The fixed jaw of a carton gripper is an angle of 6 mm aluminium sheet: a level flange, 134 mm long inside, screwed under a deck, and a leg that hangs 442 mm below it, with a 9 mm radius in the corner. Cartons press on the leg's other side with up to 1.7 kN, centred 290 mm below the flange's underside. Four of these ribs in the corner stiffen it. Screws with 16 mm washers sit 16 mm to the side of each rib's middle. Lower than 180 mm under the flange, a rib may reach at most 90 mm from the leg, as cartons already stacked stand there. That makes 6,000 ribs a year.

A welded rib should match its jaw, so this one is 6 mm 5052-H32, laser-cut and chamfered. It follows flange and leg for 130 and 438 mm, and stops 4 mm short of both edges to leave a ledge for the weld. A 12 mm snipe clears the bend.

The bending moment is largest under the flange, so the rib is deepest there and narrows to 80 mm at 70 mm down, then to 72 mm at the bottom. At the 80 mm section, each rib's share of 425 N acts 220 mm lower: 94 N m on 6,400 mm³, or 15 MPa even without the sheet's help.

The 6 mm thickness leaves 5 mm to each washer, room for a fillet weld. The lower half has three slots, 40 x 20 mm.

The part in CadQuery (millimetres):

```python
"""Jaw rib, drawn upside down: x runs out from the leg, y down from the flange's underside."""

import cadquery as cq

GRIP_HUB = 25
ADAPTER = 20
BEAM = 60
DECK = 12
JAW = 6
JAW_BEND = 9
FIXED_FLANGE = 140
FIXED_BOTTOM = -565
RIB_DEPTH = (80, 72)
RIB_KNEE = 70

BEAM_TOP = -GRIP_HUB - ADAPTER
DECK_UNDER = BEAM_TOP - BEAM - DECK


def rib_plan(foot, height, *edge):
    """edge: its free corners, from the end of the foot to the end of the leg."""
    return [(JAW_BEND + 3, 0), (foot, 0), *edge, (0, height), (0, JAW_BEND + 3)]


RIB_FOOT = FIXED_FLANGE - JAW - 4
RIB_HEIGHT = DECK_UNDER - FIXED_BOTTOM - JAW - 4

result = (
    cq.Workplane("XY")
    .polyline(rib_plan(RIB_FOOT, RIB_HEIGHT, (RIB_FOOT, 14), (RIB_DEPTH[0], RIB_KNEE), (RIB_DEPTH[1], RIB_HEIGHT)))
    .close()
    .extrude(JAW)
    .pushPoints([(36, y) for y in (250, 312, 374)])
    .slot2D(40, 20)
    .cutBlind(JAW)
)
```
